- Job: holds the inner ring of a robot's main bearing up against the collar of the turning hub.
- Datum: the bearing's axis and its lower face.
- Bearing: bore 250, outside 310. Its inner ring's face ends at 268 diameter; nothing may touch the outer ring.
- Hub: its lower face lies 0.05 above the datum, with twelve M6 threads, 12 deep, on a 236 circle, the first at 15°. A neck of 130 diameter passes down through the middle.
- Two cable ways of 30 diameter come through the hub at radius 104, at +36° and -36°. They must stay open: the cables' rubber bushes reach down through them to 6 below the datum.
- Load: an overturning moment of up to 1,400 N m across the bearing.
- Inside a closed base; 800 a year.

The ring only has to press flat on the bearing, so it is laser-cut from 6 mm S235 and blackened, with no machining. The outside is 266, which covers 8 mm of the inner ring and stays 1 mm inside its edge. As the hub's face lies 0.05 back, the ring touches the bearing first and the screws' force reaches it.

Twelve clearance holes of 6.6 match the hub. The moment loads the worst screw with 4 x 1,400 / (12 x 0.236) = 2.0 kN, little for an M6 cap screw. The inner edge is 160 diameter, 15 mm clear of the neck all round. The two cable holes are 31, half a millimetre larger all round than the hub's, so that the cables' bushes can't catch on an edge. About 3.5 mm of steel remains between each cable hole and the nearest screw hole.

The model, in FreeCAD:

```python
"""Inner clamp ring. z = 0 is its lower face; the datum, the bearing's lower face, is at z = 6."""

import math
import FreeCAD as App
import Part
from FreeCAD import Vector

CLEARANCE = {3: 3.4, 4: 4.5, 5: 5.5, 6: 6.6, 8: 9, 10: 11, 12: 13.5, 16: 18}
CLAMP_T = 6
INNER_PCD = 236
CABLE_R, CABLE_ANGLE, CABLE_HOLE = 104, 36, 30  # the hub's two cable ways: radius, degrees to each side, diameter


def polar(radius, angle):
    return radius * math.cos(math.radians(angle)), radius * math.sin(math.radians(angle))


def around(pcd, angles, start=0):
    """Places on a bolt circle: so many evenly spaced, or at the angles listed."""
    angles = [start + 360 * k / angles for k in range(angles)] if isinstance(angles, int) else angles
    return [Vector(*polar(pcd / 2, a), 0) for a in angles]


def cable_ways():
    return around(2 * CABLE_R, (CABLE_ANGLE, -CABLE_ANGLE))


def make_inner_clamp_ring():
    ring = Part.makeCylinder(133, CLAMP_T)
    holes = [Part.makeCylinder(80, CLAMP_T)]
    holes += [Part.makeCylinder(CLEARANCE[6] / 2, CLAMP_T, p) for p in around(INNER_PCD, 12, 15)]
    holes += [Part.makeCylinder(CABLE_HOLE / 2 + 0.5, CLAMP_T, p) for p in cable_ways()]
    return ring.cut(holes)


result = make_inner_clamp_ring()
Part.show(result)
```
